Two mitre gears in a robot's wrist must mesh with little play. Each sits in a flanged bearing sleeve, and the sleeve's depth in the housing sets the mesh. Castings and gears scatter by up to ±0.3 mm, so fitters need a spacer to correct it.

- Housing face: 99 mm from the point where the gear axes cross. Underside of the sleeve's flange: 100 mm.
- Sleeve: spigot Ø72, flange Ø110.
- Six M8 screws on Ø91 pass through flange and spacer into the housing.
- Gears: 90° pair, 20° pressure angle. Play is to be set in steps of 0.03 mm or finer.
- The spacer is clamped hard, in grease.
- Two are fitted per robot, 400 a year, besides the fitters' stock of sizes.

The nominal gap is 1 mm and the scatter ±0.3 mm, so the shim is a flat ring of 1 mm sheet, with others from 0.7 to 1.3 mm to choose from. A step of 0.05 mm changes the play by 2 × 0.05 × sin 45° × tan 20° = 0.026 mm, fine enough if the rings are true to size. Common sheet isn't: at 1 mm it may be about 0.05 mm off, a whole step. So the rings must be cut from precision-rolled strip, and each measured, marked with its thickness and stocked by it. Neighbouring sizes may lie at most 0.03 / (2 × sin 45° × tan 20°) = 0.058 mm apart. Even this strip may be about 0.02 mm off, which can leave them 0.05 + 2 × 0.02 = 0.09 mm apart; such a gap must be filled with a thicker ring, lapped down to a size between.

Laser cutting gives every thickness from the same outline without a die. Its burr must come off both faces before the ring is measured, or it would hold the flange off. Stainless 304 stays bare; a coating would add to the thickness that the shim is there to set.

The bore of 72.5 mm slips over the spigot. The outside is Ø108, 1 mm inside the flange's edge all round, so it can't stand out. Six 9 mm holes clear the M8 screws and leave at least 4 mm of metal on either side.

The model, in FreeCAD:

```python
"""Sleeve shim. z = 0 is its face on the housing, 99 mm from the point where the gear axes cross; z points away from that point."""

import math
import FreeCAD as App
import Part
from FreeCAD import Vector


def polar(radius, angle, centre=(0, 0)):
    return centre[0] + radius * math.cos(math.radians(angle)), centre[1] + radius * math.sin(math.radians(angle))


def circle_of(radius, count, first=0, centre=(0, 0)):
    return [polar(radius, first + 360 * k / count, centre) for k in range(count)]


CLEAR = {3: 3.4, 4: 4.5, 5: 5.5, 6: 6.6, 8: 9, 10: 11, 12: 13.5, 14: 15.5, 16: 17.5, 20: 22}

BEARINGS = {"6003": (17, 35, 10), "6005": (25, 47, 12), "6205": (25, 52, 15), "61814": (70, 90, 10), "61820": (100, 125, 13), "61922": (110, 150, 20)}
SHIM_T = 1  # a shim under each bevel sleeve is picked from 0.7 to 1.3, in steps of 0.05, to set its gear's mounting distance and the backlash
SLEEVE_PILOT, SLEEVE_D = 72, BEARINGS["61922"][0]
SLEEVE_SCREWS = circle_of(45.5, 6, 30)

plate = Part.makeCylinder((SLEEVE_D - 2) / 2, SHIM_T)
cutouts = [Part.makeCylinder((SLEEVE_PILOT + 0.5) / 2, SHIM_T)]
cutouts += [Part.makeCylinder(CLEAR[8] / 2, SHIM_T, Vector(x, y, 0)) for x, y in SLEEVE_SCREWS]

result = plate.cut(cutouts)
Part.show(result)
```
